This body lies over a server board behind the fans, ducts their air to processors and memory, and carries a battery. Millimetres from board top (z), centreline (x), fan-side edge (y).

Heat sinks 80×108: x ±101, y 88 and 236, top z 67. Modules 4 thick, pitch 9.3: twelve about x 0, six about ±174, top 34. Walls x ±215.5, notched 3 deep above z 73 at y 22.5, 103, 219, 284, lengths 17, 25, 25, 18. Bare pads 4×20: x ±56.5, ±145.5, y 38, 162, 286. Lid z 76; latch 30 wide, to y 34, down to 66. Wall cables to z 30. Battery: nose tip y 160, 25 wide, 6 thick; 3.2 locating hole and M3×4 insert at x 3.5, y 267.5 and 277. Film 64×243, 0.65 with tape, centred x −175, y 142, flush.

Hand press 30 N; 70 °C; V-0; 20,000 yearly.

Floors, walls and dividers branch from one another, which a single formed sheet can't do; at 20,000 a year an injection mould pays. The material is V-0 PC-ABS with a 2 mm wall.

The deck is at 75 mm, 1 mm under the lid. Three bays sink to an underside of 37 mm, 3 mm over the modules, so little air can pass above them. Between the bays, two tunnels 86 mm clear fit round the heat sinks. Their walls run down as dividers, thinning to 1 mm at twelve feet on the bare pads, and 6 mm ribs close the gap above the sinks.

Eight tabs lie in the notches. A guide under each centres the body within 0.8 mm before the feet pass the modules, and ends at 34 mm, above the cables.

A pocket 12 mm deep clears the latch. The battery's nose slips under a lip, and a pin and a boss with a 6 mm deep hole take its other end. A 0.65 mm recess seats the film, with four hollow posts behind it.

CAD program (FreeCAD, mm):

```python
"""Shroud."""

import FreeCAD as App
import Part
from FreeCAD import Vector
from math import atan2, cos, hypot, radians, sin, tan

WALL, RIB = 2, 1.4
DRAFT, RIB_DRAFT = 1, 0.5
SHUT_DRAFT = 3  # at the open ends of bays, pocket and hood, where the mould's halves shut on each other
ROOT_R = 0.5  # where the walls meet the deck's underside
PAST = 10  # what runs out at an open end is drawn this much longer
DIMM_TOP = 34  # DDR4 DIMMs (133.35 x 31.25) in their sockets, 6, 12 and 6 across at an even 9.3
SINK_Y, SINK_TOP = (88, 236), 67  # two heat sinks of 80 x 108 in each tunnel
WIDTH, DEPTH = 430, 320
DECK = 75  # under the lid of a 2U chassis, with the floors 3 over the DIMMs
ROOF = DECK - WALL
TAB_OUT, TAB_R = 2, 1
TABS = [(22.5, 16), (103, 24), (219, 24), (284, 17)]  # y, length
GUIDE_ROOT, GUIDE_LEAD = 1.6, 4  # under each tab
CENTRE_BAY, RIGHT_BAY = (-56, 56), (146, 203)
LEFT_BAY = (-RIGHT_BAY[1], -RIGHT_BAY[0])
BAYS, OPEN_BAYS, SIDE_BAYS = [LEFT_BAY, CENTRE_BAY, RIGHT_BAY], [CENTRE_BAY, RIGHT_BAY], [LEFT_BAY, RIGHT_BAY]
TUNNELS = [(LEFT_BAY[1], CENTRE_BAY[0]), (CENTRE_BAY[1], RIGHT_BAY[0])]
FLOOR = DECK - 36
UNDER = FLOOR - WALL
RAMP_TOP, RAMP_FOOT = 23.5, 76.5
WINDOW_W, WINDOW_Y, WINDOW_PITCH = 16, (47, 59.5), 20.3
WINDOWS = [2, 5, 2]  # in each ramp
SLOT_Y, LEFT_SLOT_END = (287, 305), 310
SILL_Y, SILL_TOP = 304.5, FLOOR + 4
STEP_Y = (143, 177.5)
SIDE_RIB_Y, HOLDER_RIB_Y, MID_RIB_Y = 104.5, 164.5, 223.5
RIB_TOP, RIB_LOW, NOTCH_X = FLOOR + 8, FLOOR + 6, 36
PORT_X, PORT_Y = (154, 164.5), (241, 253)  # opening in the right floor
FIN_BOTTOM, FIN_R = DECK - 41, 3
DIVIDER_ROOT, DIVIDER_GAP = 2.6, 2
FOOT_Y, FOOT_L = (38, 162, 286), 16
SEAL_Y = (20, 30, 146, 178, 294, 304)
SEAL_ROOT = 1.2
POCKET_W, POCKET_L, POCKET_FLOOR = 36, 39, DECK - 12
POCKET_RIM, POCKET_CORNER = 1.5, 5
RAIL_X = 14.3
HOOD_W, HOOD_Y, HOOD_TOP = 30.6, (157, 162.5), FLOOR + 14.5
WEB_Y, WEB_TOP = (201, 254), FLOOR + 3
SEAT_X, SEAT_TOP = -5.5, RIB_LOW  # level with the rails and the cross ribs, on which the battery lies
BOSS_X, BOSS_Y, BOSS_D = 3.5, 277, 8
PIN_Y, PIN_D, PIN_TOP = 267.5, 3, SEAT_TOP + 2.5
INSERT_D, INSERT_L = 4, 4  # hole for the M3 heat-set insert, and the insert's length
INSERT_LEAD, INSERT_ROOM = 0.3, 2  # the hole's chamfer, and its room for the melt under the insert
COVER_X, COVER_Y, COVER_R, COVER_PLAY = (-207, -143), (20.5, 263.5), 3, 0.5
COVER_T, TAPE_T = 0.5, 0.15  # film, and the frame of double-sided tape under its rim
COVER_SEAT = DECK - COVER_T - TAPE_T
OPENING_Y = (265.5, 307)  # between the cover's bar and the bridge
BAR_Y = 258  # the bar begins under the cover
POST_Y, POST_D, POST_DRAFT = (70, 117, 164, 211), 12, 3  # hollow posts that back the cover's middle
MARK_DEEP, POINTER_R, TAB_MARK_R, TAB_MARK_X = 0.3, 1.3, 2.5, 211
POINTER_Y, POINTER_PITCH = 13.5, 9.3
POINTER_ROWS = [(38.5, 4), (173.5, 6)]  # middle and count, on each side
POCKET_POINTERS, POCKET_PITCH = 4, 7.8
CHIP_W, CHIP_L, CHIP_LINE, CHIP_OFF = 12, 8, 1, -2.5
FIELD_Y, FIELD_W, FIELD_L = 120.5, 48, 11.5


def lean(height, angle=DRAFT):
    return height * tan(radians(angle))


def middle(span):
    return sum(span) / 2


def about(at, width):
    return at - width / 2, at + width / 2


def row(at, pitch, count):
    """Evenly spaced places, centred on at."""
    return [at + (i - (count - 1) / 2) * pitch for i in range(count)]


def inside(bay, z):
    """From wall to wall of a bay at height z."""
    return bay[0] + lean(DECK - z), bay[1] - lean(DECK - z)


def face(corners):
    return Part.Face(Part.makePolygon([*corners, corners[0]]))


def tapered(corners, height, draft):
    """A solid on the convex, counterclockwise outline (x, y) at z = 0, which narrows upward."""
    foot = [Vector(x, y, 0) for x, y in corners]
    following = foot[1:] + foot[:1]
    top = []
    for before, at, after in zip(foot[-1:] + foot[:-1], foot, following):
        u, v = (at - before).normalize(), (after - at).normalize()
        top.append(at + (v - u) * (lean(height, draft) / u.cross(v).z) + Vector(0, 0, height))
    sides = [face([a, b, d, c]) for a, b, c, d in zip(foot, following, top, top[1:] + top[:1])]
    return Part.makeSolid(Part.makeShell([face(foot[::-1]), face(top), *sides]))


def block(xs, ys, z0, z1, draft=DRAFT):
    """A block on the rectangle xs by ys at z0, which narrows toward z1."""
    x, y = abs(xs[1] - xs[0]) / 2, abs(ys[1] - ys[0]) / 2
    part = tapered([(-x, -y), (x, -y), (x, y), (-x, y)], abs(z1 - z0), draft)
    if z1 < z0:
        part = part.rotated(Vector(0, 0, 0), Vector(1, 0, 0), 180)
    return part.translated(Vector(middle(xs), middle(ys), z0))


def plate(xs, ys, z0, z1, radius):
    """A straight plate with rounded corners."""
    part = Part.makeBox(xs[1] - xs[0], ys[1] - ys[0], z1 - z0, Vector(xs[0], ys[0], z0))
    return part.makeFillet(radius, [e for e in part.Edges if e.BoundBox.ZLength > (z1 - z0) / 2])


def end_face(y, z, inward, up=1):
    """All that lies toward inward of an open end through (y, z). The piece grows longer toward up."""
    shift = inward * up * lean(WIDTH, SHUT_DRAFT)
    back = y + inward * 2 * DEPTH
    side = [(y + shift, z - WIDTH), (y - shift, z + WIDTH), (back, z + WIDTH), (back, z - WIDTH)]
    return face([Vector(-WIDTH, v, w) for v, w in side]).extrude(Vector(2 * WIDTH, 0, 0))


def far_end():
    return end_face(DEPTH, DECK, -1)


def hood_mouth():
    return end_face(HOOD_Y[1], UNDER, -1, up=-1)


def rib(xs, ys, top):
    return block(xs, ys, FLOOR, top, RIB_DRAFT)


def profiled(front, side, radius=0):
    """The solid with the outlines front (x, z) and side (y, z); the side's lowest corners may be rounded."""
    part = face([Vector(-WIDTH, y, z) for y, z in side]).extrude(Vector(2 * WIDTH, 0, 0))
    if radius:
        low = min(z for _, z in side)
        part = part.makeFillet(radius, [e for e in part.Edges if e.Length > WIDTH and abs(e.CenterOfMass.z - low) < 1e-3])
    return part.common(face([Vector(x, -2 * DEPTH, z) for x, z in front]).extrude(Vector(0, 4 * DEPTH, 0)))


def bay_section(bay, top, skin=0):
    """The corners (x, z) of a bay's room up to top, or with skin of its outside."""
    bottom = FLOOR - skin
    (a, b), (c, d) = inside(bay, top), inside(bay, bottom)
    return [(a - skin, top), (c - skin, bottom), (d + skin, bottom), (b + skin, top)]


def trough(bay, skin=0, end=DEPTH + PAST):
    """A bay's room, down the ramp and along the floor, or with skin its outside."""
    slope, bottom = atan2(DECK - FLOOR, RAMP_FOOT - RAMP_TOP), FLOOR - skin
    ramp = [(RAMP_TOP - skin / sin(slope), DECK), (RAMP_FOOT - skin * tan(slope / 2), bottom)]
    return profiled(bay_section(bay, DECK, skin), [*ramp, (end - lean(DECK - bottom), bottom), (end, DECK)])


def blade(edge, out, root, side):
    """A bay's wall carried on down to the outline side (y, z): flush with its outside (toward out), thinning from root."""
    upper, knee = (edge + out * (WALL - lean(DECK - z)) for z in (ROOF, UNDER))
    back = upper - out * root
    tip = [(back + out * lean(ROOF, RIB_DRAFT), 0), (knee - out * lean(UNDER, RIB_DRAFT), 0)]
    return profiled([(knee, UNDER), (upper, ROOF), (back, ROOF), *tip], side, FIN_R)


def divider_outline():
    """The corners (y, z) of a divider with its feet."""
    foot = [(-FOOT_L / 2 - DIVIDER_GAP, DIVIDER_GAP), (-FOOT_L / 2, 0), (FOOT_L / 2, 0), (FOOT_L / 2 + DIVIDER_GAP, DIVIDER_GAP)]
    edge = [(at + y, z) for at in FOOT_Y for y, z in foot]
    return [(edge[0][0] - lean(ROOF), ROOF), *edge, (edge[-1][0] + lean(ROOF), ROOF)]


def guide(edge, out, y):
    """Centres the shroud on the chassis wall before the dividers reach the DIMMs, carries a tab,
    and shuts the gap beside the outer wall; cables pass below it."""
    root, rim = edge + out * WALL / 2, out * WIDTH / 2
    heel = rim - out * lean(DIMM_TOP, RIB_DRAFT)
    front = [(root, ROOF), (rim, ROOF), (heel, ROOF - DIMM_TOP), (rim - out * GUIDE_LEAD, FIN_BOTTOM), (root, FIN_BOTTOM)]
    (a, b), thin = about(y, GUIDE_ROOT), lean(ROOF - FIN_BOTTOM, RIB_DRAFT)
    return profiled(front, [(a, ROOF), (a + thin, FIN_BOTTOM), (b - thin, FIN_BOTTOM), (b, ROOF)])


def seal(tunnel, y):
    """A rib from wall to wall under a tunnel's roof, down to the heat sinks' tops."""
    return block((tunnel[0] + WALL / 2, tunnel[1] - WALL / 2), about(y, SEAL_ROOT), ROOF, SINK_TOP, RIB_DRAFT)


def posts(skin=0):
    """The posts under the cover, or with skin their hollows."""
    height, radius = COVER_SEAT - skin - UNDER, POST_D / 2 - skin
    return [Part.makeCone(radius + lean(height, POST_DRAFT), radius, height, Vector(middle(LEFT_BAY), y, UNDER)) for y in POST_Y]


def raised_floors(skin=0):
    """The steps in the side floors and the sills behind the slots, or with skin the hollows under them."""
    stretches = [(bay, *STEP_Y, RIB_TOP) for bay in SIDE_BAYS] + [(bay, SILL_Y, DEPTH + 2 * PAST, SILL_TOP) for bay in OPEN_BAYS]
    return [block(inside(bay, UNDER) if skin else bay, (y0 + skin, y1 - skin), UNDER, top - skin) for bay, y0, y1, top in stretches]


def slots():
    """The slots across the far ends of the open bays."""
    return [block(inside(bay, RIB_TOP), SLOT_Y, RIB_TOP, UNDER) for bay in OPEN_BAYS]


def pocket_room():
    return block(about(0, POCKET_W), (-PAST, POCKET_L), DECK, POCKET_FLOOR)


def pocket_corners():
    """What is cut off the pocket's two near corners, under the deck."""
    x, c = (POCKET_W + WALL) / 2, POCKET_CORNER
    right = [(x - 2 * c, -c), (x + 2 * c, -c), (x + 2 * c, c), (x, c)]
    left = [(-u, v) for u, v in reversed(right)]
    low = Vector(0, 0, POCKET_FLOOR - WALL)
    return [tapered(corners, DECK - POCKET_FLOOR, SHUT_DRAFT).translated(low) for corners in (left, right)]


def hood_room():
    # The room under the holder's lip is open through the floor
    return block(about(0, HOOD_W - 2 * WALL), (HOOD_Y[0] + WALL, HOOD_Y[1]), UNDER, HOOD_TOP - WALL).common(hood_mouth())


def outlet_room(end=DEPTH + PAST):
    """The left bay under its bar and bridge, widening toward the far end."""
    wider = lean(end - DEPTH, RIB_DRAFT)
    room = tapered(bay_section(LEFT_BAY, ROOF + wider, wider), end - BAR_Y + WALL, RIB_DRAFT)
    return room.rotated(Vector(0, 0, 0), Vector(1, 0, 0), 90).translated(Vector(0, end, 0))


def opening():
    return block(LEFT_BAY, OPENING_Y, DECK, ROOF - WALL)


def cover_room(play=0):
    xs, ys = ((a - play, b + play) for a, b in (COVER_X, COVER_Y))
    return plate(xs, ys, COVER_SEAT, DECK, COVER_R + play)


def triangle(x, y, z, radius, heading):
    """A sunk triangle with one corner toward heading, in degrees from +x."""
    angles = [radians(heading + turn) for turn in (0, 120, 240)]
    return face([Vector(x + radius * cos(a), y + radius * sin(a), z) for a in angles]).extrude(Vector(0, 0, -MARK_DEEP))


def pointers(x, z, pitch, count):
    """A row of triangles that point along +y."""
    return [triangle(at, POINTER_Y, z, POINTER_R, 90) for at in row(x, pitch, count)]


def chip_mark(x, y):
    """A rhombus drawn with a line of even width."""
    corners = [(CHIP_W / 2, 0), (0, CHIP_L / 2), (-CHIP_W / 2, 0), (0, -CHIP_L / 2)]
    core = 1 - 2 * CHIP_LINE * hypot(CHIP_W, CHIP_L) / (CHIP_W * CHIP_L)
    outer, inner = (
        face([Vector(x + size * u, y + size * v, DECK) for u, v in corners]).extrude(Vector(0, 0, -MARK_DEEP))
        for size in (1, core)
    )
    return outer.cut(inner)


walls = [(edge, out) for bay in BAYS for edge, out in zip(bay, (-1, 1))]
end = DEPTH + PAST

# Deck with its tabs
shroud = Part.makeBox(WIDTH, end, WALL, Vector(-WIDTH / 2, 0, ROOF))
shroud = shroud.fuse([plate(about(0, WIDTH + 2 * TAB_OUT), about(y, length), ROOF, DECK, TAB_R) for y, length in TABS])

# Three troughs; their walls run on as fins, and those of the tunnels as dividers
fin = [(0, ROOF), (lean(ROOF - FIN_BOTTOM), FIN_BOTTOM), (end, FIN_BOTTOM), (end, ROOF)]
shroud = shroud.fuse([trough(bay, WALL) for bay in BAYS])
shroud = shroud.fuse([blade(edge, out, WALL, fin) for edge, out in walls]).removeSplitter()
roots = [Vector(edge + out * (WALL - lean(WALL)), 0, ROOF) for edge, out in walls]
root_edges = [
    e
    for e in shroud.Edges
    if any(hypot(e.CenterOfMass.x - root.x, e.CenterOfMass.z - root.z) < 1e-3 for root in roots)
]
shroud = shroud.makeFillet(ROOT_R, root_edges)
shroud = shroud.fuse([blade(edge, out, DIVIDER_ROOT, divider_outline()) for edge, out in walls[1:-1]])
shroud = shroud.fuse([guide(edge, out, y) for edge, out in (walls[0], walls[-1]) for y, _ in TABS])
shroud = shroud.fuse([seal(tunnel, y) for tunnel in TUNNELS for y in SEAL_Y])
shroud = shroud.fuse(block(about(0, POCKET_W + 2 * WALL), (0, POCKET_L + WALL), DECK, POCKET_FLOOR - WALL))
shroud = shroud.removeSplitter()

# Rooms of the bays; the left one keeps its posts, a bar and a bridge, and has the cover's seat
left_room = trough(LEFT_BAY, end=BAR_Y).cut(posts())
shroud = shroud.cut([*map(trough, OPEN_BAYS), left_room, outlet_room(), opening()])
shroud = shroud.cut(cover_room(COVER_PLAY))

# Pocket: its rim over the ramp, its room, its cut corners
rim = POCKET_RIM + lean(DECK - POCKET_FLOOR)
shroud = shroud.fuse(block(about(0, POCKET_W + 2 * rim), (RAMP_TOP - WALL, POCKET_L + rim), POCKET_FLOOR, DECK))
shroud = shroud.cut(pocket_room())
for corner in pocket_corners():
    shroud = shroud.cut(corner)
shroud = shroud.removeSplitter()

# Cross ribs; those of the centre bay are lower in the middle, and each slot takes half of the two at its edges
side_ribs = [about(y, RIB) for y in (SIDE_RIB_Y, MID_RIB_Y)]
slot_ribs = [about(y, 2 * RIB) for y in SLOT_Y]
centre_ribs = [about(y, RIB) for y in (HOLDER_RIB_Y, MID_RIB_Y)] + slot_ribs
shroud = shroud.fuse([rib(LEFT_BAY, ys, RIB_TOP) for ys in side_ribs])
shroud = shroud.fuse([rib(RIGHT_BAY, ys, RIB_TOP) for ys in side_ribs + slot_ribs])
shroud = shroud.fuse([rib(CENTRE_BAY, ys, RIB_LOW) for ys in centre_ribs])
shroud = shroud.fuse([rib((side * NOTCH_X, edge), ys, RIB_TOP) for edge, side in zip(CENTRE_BAY, (-1, 1)) for ys in centre_ribs])

# Steps and sills; they and the posts are hollow underneath
shroud = shroud.fuse(raised_floors()).cut([*raised_floors(WALL), *posts(WALL)]).removeSplitter()

# Battery holder: rails, webs, the hood with its lip, and the ribbed seat with boss and pin
shroud = shroud.fuse([rib(about(x, RIB), (middle(HOOD_Y), SLOT_Y[0]), RIB_LOW) for x in (-RAIL_X, RAIL_X)])
shroud = shroud.fuse([rib((-RAIL_X, RAIL_X), about(y, RIB), WEB_TOP) for y in WEB_Y])
shroud = shroud.fuse(block(about(0, HOOD_W), HOOD_Y, UNDER, HOOD_TOP).common(hood_mouth()))
shroud = shroud.cut(hood_room())
shroud = shroud.fuse(rib(about(SEAT_X, RIB), (PIN_Y - RIB / 2, SLOT_Y[0]), SEAT_TOP))
shroud = shroud.fuse([rib((SEAT_X, RAIL_X), about(y, RIB), SEAT_TOP) for y in (PIN_Y, BOSS_Y)])
for y, d, top in ((BOSS_Y, BOSS_D, SEAT_TOP), (PIN_Y, PIN_D, PIN_TOP)):
    shroud = shroud.fuse(Part.makeCone(d / 2, d / 2 - lean(top - FLOOR), top - FLOOR, Vector(BOSS_X, y, FLOOR)))
insert_r, insert_deep = INSERT_D / 2, INSERT_L + INSERT_ROOM
insert_hole = [
    Part.makeCylinder(insert_r, insert_deep, Vector(BOSS_X, BOSS_Y, SEAT_TOP - insert_deep)),
    Part.makeCone(insert_r, insert_r + INSERT_LEAD, INSERT_LEAD, Vector(BOSS_X, BOSS_Y, SEAT_TOP - INSERT_LEAD)),
]
shroud = shroud.cut(insert_hole).removeSplitter()

# Windows in the ramps, slots and the port in the floors
for bay, count in zip(BAYS, WINDOWS):
    windows = [block(about(x, WINDOW_W), WINDOW_Y, FLOOR, DECK, RIB_DRAFT) for x in row(middle(bay), WINDOW_PITCH, count)]
    shroud = shroud.cut(windows)
left_slot = block(inside(LEFT_BAY, UNDER), (SLOT_Y[0], LEFT_SLOT_END), UNDER, RIB_TOP)
shroud = shroud.cut([*slots(), left_slot, block(PORT_X, PORT_Y, UNDER, FLOOR)])

# Pointers, processor marks and the name's field
deck_pointers = [
    pointer for x, count in POINTER_ROWS for side in (-1, 1) for pointer in pointers(side * x, DECK, POINTER_PITCH, count)
]
tab_marks = [triangle(side * TAB_MARK_X, y, DECK, TAB_MARK_R, 90 - 90 * side) for side in (-1, 1) for y, _ in TABS]
chip_marks = [chip_mark(middle(tunnel) + CHIP_OFF, y) for tunnel in TUNNELS for y in SINK_Y]
field = Part.makeBox(FIELD_W, FIELD_L, MARK_DEEP, Vector(-FIELD_W / 2, FIELD_Y - FIELD_L / 2, FLOOR - MARK_DEEP))
pocket_pointers = pointers(0, POCKET_FLOOR, POCKET_PITCH, POCKET_POINTERS)
shroud = shroud.cut([*deck_pointers, *tab_marks, *chip_marks, field, *pocket_pointers])

# The far end, with its draft
result = shroud.common(far_end()).removeSplitter()
Part.show(result)
```
